An operator carries a 1.4 kg teach pendant between two hanging places, many times a shift and with one hand. Please design the hook on its back. Measure from the middle of the pendant's back face: y up, z out of the back.

- Fixing: two M4 threads, 8 deep, at x = ±100, y = 70.
- At work it hangs in a horizontal profile slot. The mouth is 8.2 high and the slot's lip 4.5 thick. Behind the lip the cavity is 20 high as far as 8 from the profile's face, then narrows evenly from above and below to 11.6 at its floor; the slot is 12.2 deep in all.
- Parked, it hangs on an upright 1.5 mm ledge, 120 wide, between z = 8.5 and 10. The ledge's top edge is at y = 125, and its foot lies 13 lower.

Rubber feet, 20 high, keep the pendant's lower end off the wall. The station is used indoors. We need 200 hooks a year.

One hook has to fit a slot and a ledge, so the slot's mouth sets its end and the ledge its height. I cut it by laser from 1.5 mm DC01, bend it twice and zinc plate it.

The roof's underside lies at y = 125. The lip drops 5 below it, so the end is 6.5 high and enters the 8.2 mouth with 1.7 to spare. The throat is 10 wide. It takes the 4.5 slot lip and leaves 5.5 for the pendant to lean while its end is put in. Once the lip has dropped, 2.9 of that is left: its end then lies 4.1 + 5 = 9.1 below the slot's middle, where the narrowing cavity is 8.9 deep, and 8.9 - 4.5 - 1.5 = 2.9. On the parking ledge the lip has 1.5 of clearance behind and 8 above the ledge's foot.

The bent strip is 100 wide, which keeps the pendant from rocking. Lower down the plate spreads to 216 to reach the two screws, through 4.5 holes.

Strength is no issue: 14 N × 10 mm over 100 × 1.5² / 6 is 3.7 MPa.

The part in FreeCAD (millimetres):

```python
"""Pendant hook."""

import FreeCAD as App
import Part
from FreeCAD import Vector

PENDANT_THREADS = (200, 140)
HOOK_T, HOOK_W, HOOK_Y, HOOK_EDGE = 1.5, 100, 125, 8  # a pendant's hook, bent on a radius of its thickness: y of its roof; round its screws
HOOK_THROAT, HOOK_LIP = 10, 5  # the lip passes the mouth of a slot 8, and drops behind that slot's lip
CLEAR = {3: 3.4, 4: 4.5, 5: 5.5, 6: 6.6, 8: 9}
RISE = Vector(0, 0, 1)


def corners(w, h, x=0, y=0):
    return [(x + sx * w / 2, y + sy * h / 2) for sx, sy in ((-1, -1), (1, -1), (1, 1), (-1, 1))]


HOOK_HOLES, HOOK_LOW = corners(*PENDANT_THREADS)[2:], PENDANT_THREADS[1] / 2 - HOOK_EDGE


def prism(points, along):
    return Part.Face(Part.makePolygon(points + points[:1])).extrude(along)


def bent_strip(wide):
    back, lip, end = HOOK_Y + HOOK_T, HOOK_T + HOOK_THROAT, HOOK_Y - HOOK_LIP
    side = [(HOOK_LOW, 0), (back, 0), (back, lip + HOOK_T), (end, lip + HOOK_T),
            (end, lip), (HOOK_Y, lip), (HOOK_Y, HOOK_T), (HOOK_LOW, HOOK_T)]
    strip = prism([Vector(-wide / 2, y, z) for y, z in side], Vector(wide, 0, 0))
    # inside of the bends, then outside
    for y, radius in ((HOOK_Y, HOOK_T), (back, 2 * HOOK_T)):
        bends = [e for e in strip.Edges
                 if e.BoundBox.XLength > wide / 2 and abs(e.CenterOfMass.y - y) < 0.01]
        strip = strip.makeFillet(radius, bends)
    return strip


def hook_plate():
    reach, high = PENDANT_THREADS[0] / 2 + HOOK_EDGE, HOOK_LOW + 2 * HOOK_EDGE
    side = [(reach, HOOK_LOW), (reach, high), (HOOK_W / 2, HOOK_Y - 2 * HOOK_EDGE)]
    outline = side + [(-x, y) for x, y in side[::-1]]
    plate = prism([Vector(x, y, 0) for x, y in outline], RISE * HOOK_T)
    upright = [e for e in plate.Edges
               if e.BoundBox.ZLength > HOOK_T / 2 and e.CenterOfMass.y < high + 1]
    return plate.makeFillet(HOOK_EDGE / 2, upright)


hook = bent_strip(HOOK_W).fuse(hook_plate()).removeSplitter()
for x, y in HOOK_HOLES:
    hook = hook.cut(Part.makeCylinder(CLEAR[4] / 2, 3 * HOOK_T, Vector(x, y, -HOOK_T)))

result = hook
Part.show(result)
```
